Beside a steriliser's door, a fascia houses display, keys, printer and USB socket. Datum: the controls' centreline, the door's mid-height and the cabinet's front panel; x right, z up.

- Outline: right edge x 59.5; height 346 mm, as the door. The door's edge is an arc, radius 472.5 mm about x -555; gap at least 2.5 mm.
- Front: continues the door's bulge, radius 350 mm, 87 mm ahead at z 0.
- Display: flat, 78 × 58 mm, visible 68 × 50, at z 68, tilted with the bulge.
- Keys: three, oval, 14 × 8 mm, 21 mm apart, z -10; board screws at x ±34.
- Printer hatch: 105 mm wide, z -115 to -27.
- USB socket: z -145; screws at x ±17.
- Door bolt: 18 mm, enters from the left at z 0, 56 mm ahead.
- Panel screws: M4, from behind, x -89 and 44, z ±155.
- Flame-retardant, ethanol-proof; 2,000 a year.

A curved shell with many openings and screw points suits injection moulding at 2,000 a year. I choose flame-retardant PC-ABS with an even 3 mm wall. The sides have 0.75° of draft and end on the front panel.

The left edge is an arc of 475 mm radius, which keeps at least 2.5 mm to the door over the full height.

The display is flat but the wall is curved: over the seat's 57 mm height it falls back by 28.5² / 700 = 1.2 mm. So a raised seat inside gives a flat face. It follows the bulge's slope and turns the screen 11° upwards, towards someone who stands at the worktop.

Four bosses take M4 inserts for the panel's screws. Smaller posts hold key board and USB module, so no screw shows in front. Key holes leave 0.4 mm round each key.

The bolt's hole in the left wall is 23.2 mm, which leaves 2.6 mm round the bolt. It lies across the mould's opening direction and needs a slide.

The part in CadQuery (millimetres):

```python
"""Fascia.

x counts from the cabinet's middle, so the controls' centreline lies at x 188.
y counts from the front panel toward the back, so what lies ahead is negative; z counts up from the door's mid-height.
"""

import math
import cadquery as cq

WIDTH = 495
CX = -60
HALF, NOSE, KINK, BULGE_Y, BULGE_R = 173, -57, 132, -87, 350  # side profile of door and fascia
WALL, DRAFT = 3, 0.75  # of the mouldings
EDGE_X = 168
EDGE_R = 475
BOLT_Y = -56
SEAT_BORE = 18.2
PANEL_X = 188
PANEL_W = 107
SCREEN, SCREEN_Z, SCREEN_SUNK = (68, 50), 68, 4.3
KEY = (14, 8)
KEY_PITCH = 21
KEY_Z = -10
KEY_BOARD_Y = -76
KEY_BOARD_HOLES = (-34, 34)
HATCH_Z = (-115, -27)
HATCH_GAP = 1
USB = (15, 7.5)
USB_Z = -145
USB_Y = -49
USB_HOLES = (-17, 17)
FASCIA_SCREWS = [(x, z) for x in (99, 232) for z in (-155, 155)]
X, Y = cq.Vector(1, 0, 0), cq.Vector(0, 1, 0)


def front_plane(y):
    """Sketch x and y are x and z; it extrudes toward the viewer."""
    return cq.Workplane("XZ", origin=(0, y, 0))


def boss(d, length, at):
    """A moulded boss, d across at its free end, that widens toward the viewer."""
    return cq.Solid.makeCone(d / 2, d / 2 + length * math.tan(math.radians(0.6)), length, at, -Y)


def bulge(z):
    """The y of the bulged front at a height from the door's mid-height."""
    return BULGE_Y + BULGE_R - math.sqrt(BULGE_R**2 - z**2)


def fascia_body(inset):
    """The solid behind the bulged front, between the arc toward the door and the right side."""
    lean = math.tan(math.radians(DRAFT))
    side = (
        cq.Workplane("XY")
        .moveTo(bulge(KINK), KINK)
        .threePointArc((BULGE_Y, 0), (bulge(KINK), -KINK))
        .lineTo(NOSE, -HALF - NOSE * lean)
        .lineTo(20, -HALF - 20 * lean)
        .lineTo(20, HALF + 20 * lean)
        .lineTo(NOSE, HALF + NOSE * lean)
        .close()
        .val()
    )
    side = side.fillet2D(30, [v for v in side.Vertices() if v.X < NOSE - 1])
    side = side.fillet2D(10, [v for v in side.Vertices() if abs(v.X - NOSE) < 0.01])
    if inset:
        side = side.offset2D(-inset)[0]
    body = cq.Workplane("YZ", origin=(-400, 0, 0)).placeSketch(cq.Sketch().face(side)).extrude(800)

    radius = EDGE_R + inset
    body = body.cut(
        cq.Solid.makeCone(radius, radius + 100 * lean, 100, cq.Vector(CX + EDGE_X - EDGE_R, 0, 0), -Y)
    )
    x = WIDTH / 2 - inset
    body = body.intersect(
        cq.Workplane("XY", origin=(0, 0, -200))
        .polyline([(x, 0), (x - 100 * lean, -100), (x - 380, -100), (x - 380, 0)])
        .close()
        .extrude(400)
    )
    return (
        body.edges("not |X")
        .filter(lambda e: e.Center().y < NOSE + 8 and e.BoundingBox().ymax < -40)
        .fillet(WALL + 1 - inset)
    )


def on_bulge(z, sunk=0):
    """The plane that touches the bulge at a height, in the middle of the control panel."""
    out = cq.Vector(0, bulge(z) - BULGE_Y - BULGE_R, z).normalized()
    return cq.Plane(cq.Vector(PANEL_X, bulge(z), z) - out * sunk, X, out)


KEYS_X = [PANEL_X + k * KEY_PITCH for k in (-1, 0, 1)]

fascia = fascia_body(0).cut(fascia_body(WALL))

# the display's seat
seat = cq.Sketch().rect(SCREEN[0] + 6, SCREEN[1] + 7).vertices().fillet(4).reset().faces().val()
seat = seat.moved(cq.Location(on_bulge(SCREEN_Z, SCREEN_SUNK)))
fascia = fascia.union(cq.Solid.extrudeLinear(seat, Y * -2.5))

for d, y, pilot, spots in (
    (9, 0, 5, FASCIA_SCREWS),
    (6, KEY_BOARD_Y, 2.3, [(PANEL_X + x, KEY_Z) for x in KEY_BOARD_HOLES]),
    (6, USB_Y, 2.3, [(PANEL_X + x, USB_Z) for x in USB_HOLES]),
):
    length = y - (bulge(KEY_Z) + 1.5 if y == KEY_BOARD_Y else NOSE)
    for x, z in spots:
        fascia = fascia.union(boss(d, length, cq.Vector(x, y, z)))
    # Moulded holes: a straight seat, then a taper.
    straight = min(8, length - 2)
    taper = length - 1 - straight
    tip = pilot / 2 - taper * math.tan(math.radians(0.55))
    fascia = fascia.cut(front_plane(y).pushPoints(spots).circle(pilot / 2).extrude(straight))
    for x, z in spots:
        fascia = fascia.cut(cq.Solid.makeCone(pilot / 2, tip, taper, cq.Vector(x, y - straight, z), -Y))

# The display's window and the keys' holes
window = front_plane(-60).center(PANEL_X, SCREEN_Z).rect(*SCREEN).extrude(40).edges("|Y").fillet(2)
keys = (
    front_plane(-60)
    .pushPoints([(x, KEY_Z) for x in KEYS_X])
    .ellipse(KEY[0] / 2 + 0.4, KEY[1] / 2 + 0.4)
    .extrude(40)
)
fascia = fascia.cut(window).cut(keys)

low, high = HATCH_Z[0] - 2 * HATCH_GAP, HATCH_Z[1] + HATCH_GAP / 2
hatch = (
    front_plane(-55)
    .center(PANEL_X, (low + high) / 2)
    .rect(PANEL_W, high - low)
    .extrude(45)
    .edges("|Y")
    .fillet(2 + HATCH_GAP)
)
fascia = fascia.cut(hatch)

fascia = fascia.cut(cq.Workplane("XY", origin=(PANEL_X, NOSE, USB_Z)).box(USB[0], 20, USB[1]))
fascia = fascia.cut(
    cq.Workplane("YZ", origin=(CX + EDGE_X - 3, BOLT_Y, 0)).circle((SEAT_BORE + 5) / 2).extrude(10)
)

result = fascia
```
